A pool robot is pushed by a water jet. At each outlet the owner can turn the jet aside by thumb, so that the robot's path curves. This part does the turning.

Datum: an upright 3 mm pin in the outlet passage, and the passage's floor.
- The passage is 20.8 mm high, 42 mm wide at the floor and 48 mm at the top. Its mouth's lower edge is 21 to 23 mm in front of the pin. From 11.5 mm behind the pin a duct lines the passage, and its floor stands 0.2 mm higher.
- The part is slid in from behind, then the pin is pressed through.
- A flap hinged near the top, 9.5 mm in front of the pin, swings out over the part. The curl round its hinge has a radius of 2.3 mm. Shut, the flap reaches down to 4 mm above the floor, just over the tab.
- Range: about 30° each way. The setting must hold against some 7 N mm from the jet.
- Friction comes from an O-ring of 5 x 2 mm, in a groove 0.7 mm deep in the floor.
- Chlorinated water; 40,000 a year.

The vane turns on a steel pin in water and has thin fins, which suits moulded acetal. Base, fins and thumb tab are one piece.

Two fins, 1.7 mm thick and 18 mm apart, stand in the jet. Set straight, they end 2 mm in front of the pin. At full swing a corner comes 6.5 mm in front of it, still 0.7 mm behind the flap's curl, so the open flap passes them. The tab reaches 25 mm from the pin and so stands 2 to 4 mm out of the mouth. Its width sets the swing: at 31° its corner is 20.9 mm off the centre line, in a passage that is 21 mm wide to each side. Ribs and arrows on the tab show what it does.

A 5.2 mm spigot underneath stretches the O-ring. A shoulder squeezes the 2 mm cord to 1.45 mm, by 27%. At the usual 70 Shore such a cord presses with about 2 N per mm, so I estimate 45 N on the ring; at a friction of 0.5 and 3.5 mm radius that holds 79 N mm, and the thumb turns it with some 3 N at the tab's edge. With the load relaxed to half and a wet friction of only 0.2 it still holds 16 N mm, twice the jet's torque.

CAD program (CadQuery, mm):

```python
"""Jet vane. Two fins turn the jet aside; the ribbed tab under the flap sets them. It turns about z, the pin's axis, with +x out of the mouth; the friction ring is stretched on the spigot under its base, z = 0, which lies 0.35 above the passage's floor at the pin."""

import cadquery as cq

PIN_D = 3  # the upright pin
MOUTH = (48, 42, 20.5)  # width at the top and at the bottom, height
VANE_R = 17.5
VANE_T = 3.6
TAB_R = 25
TAB_W = 22
VANE_Z, VANE_H, VANE_TOP = 0.2 - MOUTH[2] / 2, 18.95, 20.4  # the base's height from the middle of the outlet; then the tops of fins and hub, from the base
VANE_FIN_ENDS = (-10, 2)  # at full swing the fins stay behind the open flap's curl
RING_D = 5
RING_GAP = 1.45
TRACK_Z = -11.1  # the floor of the ring's groove, from the middle of the outlet


def pad(x0, x1, y0, y1, z0, z1, draft=1.0, r=0.0):
    """A block with these sizes at z0, which narrows toward z1 by the draft."""
    section = cq.Sketch().rect(x1 - x0, y1 - y0)
    if r:
        section = section.vertices().fillet(r).reset()
    return (
        cq.Workplane("XY", origin=((x0 + x1) / 2, (y0 + y1) / 2, z0))
        .placeSketch(section)
        .extrude(z1 - z0, taper=draft)
    )


def turned(points):
    """A solid of revolution about z, from its half section in (r, z)."""
    return cq.Workplane("XZ").polyline(points).close().revolve(360, (0, 0, 0), (0, 1, 0))


shoulder = TRACK_Z + RING_GAP - VANE_Z
tip = shoulder + 0.15 - RING_GAP

tab = cq.Wire.makePolygon(
    [
        cq.Vector(0, -TAB_W / 2 - 4, 0),
        cq.Vector(TAB_R - 6, -TAB_W / 2 - 2, 0),
        cq.Vector(TAB_R - 0.5, -TAB_W / 2 + 2, 0),
        cq.Vector(TAB_R - 0.5, TAB_W / 2 - 2, 0),
        cq.Vector(TAB_R - 6, TAB_W / 2 + 2, 0),
        cq.Vector(0, TAB_W / 2 + 4, 0),
    ],
    close=True,
)
base = (
    cq.Sketch()
    .circle(VANE_R)
    .push([(-20.25, 0)])
    .rect(19.5, 40, mode="s")
    .reset()
    .face(tab.fillet2D(2, tab.Vertices()))
    .clean()
)
vane = cq.Workplane("XY").placeSketch(base).extrude(VANE_T, taper=1)
vane = vane.cut(pad(-8.5, TAB_R - 4, -10.5, 10.5, 0, VANE_T - 1.8, 2, 3))
for y in (-4, -2, 0, 2, 4):
    vane = vane.union(pad(TAB_R - 1, TAB_R + 0.2, y - 0.45, y + 0.45, 0.01, VANE_T - 0.3, 1))
for y in (-9, 9):
    vane = vane.union(pad(*VANE_FIN_ENDS, y - 0.85, y + 0.85, VANE_T - 0.5, VANE_H, 0.75))

arrow = [(5.2, -0.3), (7, -0.3), (7, -1), (8.6, 0), (7, 1), (7, 0.3), (5.2, 0.3)]
pointer = cq.Workplane("YZ", origin=(TAB_R - 2, 0, VANE_T / 2)).polyline(arrow).close().extrude(1.6)
vane = vane.union(pointer).union(pointer.mirror("XZ"))

bore, spigot = PIN_D / 2 + 0.1, RING_D / 2 + 0.1
vane = vane.union(
    turned(
        [
            (0, tip),
            (spigot - 0.2, tip),
            (spigot, tip + 0.2),
            (spigot, shoulder),
            (4.2, shoulder),
            (4.25, VANE_T - 0.5),
            (3.45, VANE_T - 0.5),
            (3.28, VANE_TOP - 0.4),
            (2.9, VANE_TOP),
            (0, VANE_TOP),
        ]
    )
)
vane = vane.cut(
    turned(
        [
            (0, tip),
            (bore + 0.1, tip),
            (bore, VANE_H / 2),
            (bore + 0.1, VANE_TOP - 0.6),
            (bore + 0.6, VANE_TOP),
            (0, VANE_TOP),
        ]
    )
)

result = vane
```
